The drive inside a toy's wheel needs a cap that closes it and is the fixed ring of its second and third stages. Work from the wheel's middle plane, z outward.

- The motor mount meets you at z = 4.8. It has three spigots, 3.4 × 0.8 mm, on radius 16 at 30°, 150° and 270°, for 2 mm screws, 8 mm long, driven from your side.
- Acetal planets, 15 teeth, module 0.5, 25°, run on radius 6.75 round 12-tooth suns, at z = 4.8 to 7.8 and 9.6 to 12.6.
- The last carrier is a disc 17.9 mm across, up to z = 14.2. Its 6 mm shaft comes out through you and needs a bearing.
- A loose clutch ring, 9.7 mm in mean radius, turns from z = 17.2 up and must not drop toward you.

Keep below z = 17 and inside radius 20.5. The output torque peaks at 80 N·mm. Gears are stacked by hand. Yearly need: 100,000.

Both stages have the same teeth, so one ring of 42 teeth, 8 mm long, serves them. It draws straight out of the mouth. At 80 N·mm the last ring takes 62 N·mm, or 2 N on each planet, which a tooth of module 0.5 and 3 mm face carries easily. PA6 gives the acetal planets a different plastic to run in.

The cap also serves as the assembly cup. Stood mouth up, it takes shaft, planets and carrier in turn, each in plain view, and the teeth are chamfered at the mouth to let them in.

Beyond the teeth the room narrows to clear the last disc, with 0.2 mm of end play. A boss lengthens the shaft's bearing to 2.5 mm, with a bore of 6.2 mm. Round it stands a thin rim, from radius 9.1 to 10.2 and up to z = 16.9. It lies 0.3 mm under the clutch ring and keeps that in place.

Three lugs, 2.4 mm thick, take the screws and fit over the spigots.

CAD program (build123d, mm):

```python
"""Gear cap. Ring gear of the last two stages, and bearing of the output shaft. The gears are stacked in it mouth up, each planet on a pin in plain view."""

import math
from build123d import *

def sin(degrees):
    return math.sin(math.radians(degrees))


def cos(degrees):
    return math.cos(math.radians(degrees))


def tan(degrees):
    return math.tan(math.radians(degrees))


SMALL_CLEAR = 2.3
SPIGOT_H = 0.8
LEAD_IN = 0.3
CLUTCH_Z = 17.2
LOBE_AT = 9.7
MODULE, PRESSURE, BACKLASH = 0.5, 25, 0.1
SUN, PLANET, RING, STAGES = 12, 15, 42, 3
ORBIT = MODULE * (SUN + PLANET) / 2
FACE, CARRIER_T, END_PLAY = 3, 1.4, 0.2
STAGE = FACE + CARRIER_T + 2 * END_PLAY
CASE_R, CASE_SEAM, CASE_LID = 13, STAGE, 1.6
TOOTH_LEAD = 0.6
LUG_AT, LUG_D, LUG_T, LUG_START = 16, 5.4, 2.4, 30
OUT_D = 6


def pin(d, root, tip, at=(0, 0), draft=0.6):
    """A boss or a core pin, d across at its tip and wider toward its root."""
    base = Plane((*at[:2], root), x_dir=(cos(40), sin(40), 0), z_dir=(0, 0, tip - root))
    if not draft:
        return Solid.make_cylinder(d / 2, abs(tip - root), base)
    return Solid.make_cone(d / 2 + abs(tip - root) * tan(draft), d / 2, abs(tip - root), base)


def drafted(outline, root, tip, draft=0.75):
    """A rib or a core of any outline: outline(grow) gives it at the tip, and grown for the root."""
    return Solid.make_loft([(Pos(0, 0, z) * outline(abs(tip - z) * tan(draft))).wires()[0] for z in (root, tip)], ruled=True)


def stadium(d, a, b):
    a, b = Vector(*a[:2]), Vector(*b[:2])
    along = (b - a).normalized() * d / 2
    across = Vector(-along.Y, along.X)
    return Face(Wire([Edge.make_line(a - across, b - across), Edge.make_three_point_arc(b - across, b + along, b + across),
                      Edge.make_line(b + across, a + across), Edge.make_three_point_arc(a + across, a - along, a - across)]))


def web(d, a, b, root, tip, draft=0.6):
    """A boss at a that is joined to the wall beyond b, or a slot from a to b."""
    return drafted(lambda grow: stadium(d + 2 * grow, a, b), root, tip, draft)


def spun(*profile, arc=360):
    """A closed outline of (radius, z) points turned about z; three points in a list are an arc."""
    with BuildPart() as turned:
        with BuildSketch(Plane.XZ):
            with BuildLine():
                ends = [(p[0], p[-1]) if isinstance(p, list) else (p, p) for p in profile]
                for p, (_, last), (first, _) in zip(profile, ends, ends[1:] + ends[:1]):
                    if isinstance(p, list):
                        ThreePointArc(*p)
                    if last != first:
                        Line(last, first)
            make_face()
        revolve(axis=Axis.Z, revolution_arc=arc)
    return turned.part


def countersink(d, face, way, at=(0, 0), by=LEAD_IN):
    """The lead-in of a hole; way points from the face into it."""
    return pin(d - 0.2, face - way * 0.1, face + way * (by + 0.1), at, 45)


def polar(radius, count, start=0):
    return [(radius * cos(start + 360 * k / count), radius * sin(start + 360 * k / count)) for k in range(count)]


def joined(*forms):
    with BuildPart() as whole:
        for form in forms:
            add(form)
    return whole.part


def teeth(count, tip, root, thicker):
    """An involute gear's outline with a tooth on +x; tip and root in modules beyond and under the pitch circle."""
    pitch = MODULE * count / 2
    base, outer, inner = pitch * cos(PRESSURE), pitch + tip * MODULE, pitch - root * MODULE
    involute = lambda r: math.degrees(math.tan(a := math.acos(base / r)) - a)
    half = lambda r: 90 / count + math.degrees(thicker / 2 / pitch) + involute(pitch) - involute(max(r, base))
    spot = lambda r, angle: (r * cos(angle), r * sin(angle))
    radii = (inner, (max(inner, base) + outer) / 2 - 0.1 * MODULE, outer)
    with BuildSketch() as outline:
        with BuildLine():
            for k in range(count):
                middle, after = 360 * k / count, 360 * (k + 1) / count
                rising, falling = ([spot(r, middle + way * half(r)) for r in radii[::-way]] for way in (-1, 1))
                ThreePointArc(*rising)
                Line(rising[-1], falling[0])
                ThreePointArc(*falling)
                Line(falling[-1], spot(inner, after - half(inner)))
        make_face()
    return outline.sketch


def ring_gap(floor, mouth):
    """The room inside a ring gear, whose teeth are chamfered at its mouth."""
    way, root, tip = math.copysign(1, floor - mouth), MODULE * (RING / 2 + 1.3), MODULE * (RING / 2 - 1)
    lead = spun((0, mouth), (root, mouth), (tip, mouth + way * TOOTH_LEAD), (0, mouth + way * TOOTH_LEAD))
    return joined(Solid.extrude(Pos(0, 0, mouth) * teeth(RING, 1.1, 0.8, BACKLASH / 2).face(), (0, 0, floor - mouth)), lead)


lid, lugs = STAGES * STAGE, polar(LUG_AT, 3, LUG_START)
with BuildPart() as cap:
    add(pin(2 * CASE_R - 0.2, CASE_SEAM, lid + CASE_LID))
    fillet(cap.edges().group_by(Axis.Z)[-1], 1)
    add(pin(OUT_D + 3, lid, CLUTCH_Z - 0.3, draft=0))
    add(spun((LOBE_AT - 0.6, lid + 1), (LOBE_AT + 0.5, lid + 1), (LOBE_AT + 0.5, CLUTCH_Z - 0.3), (LOBE_AT - 0.6, CLUTCH_Z - 0.3)))  # keeps the clutch ring from dropping toward the cap
    add([web(LUG_D, at, (at[0] * 0.8, at[1] * 0.8), CASE_SEAM, CASE_SEAM + LUG_T) for at in lugs])
    add([ring_gap(lid - END_PLAY - CARRIER_T, CASE_SEAM), pin(2 * ORBIT + 5.4, lid - STAGE, lid, draft=5)], mode=Mode.SUBTRACT)
    add([pin(OUT_D + 0.2, lid - 1, CLUTCH_Z, draft=0), countersink(OUT_D + 0.2, lid, 1)], mode=Mode.SUBTRACT)
    add([pin(SMALL_CLEAR, 0, lid, at, 0) for at in lugs], mode=Mode.SUBTRACT)
    add([pin(3.5, 0, CASE_SEAM + SPIGOT_H + 0.1, at, 0) for at in lugs], mode=Mode.SUBTRACT)

result = cap.part
```
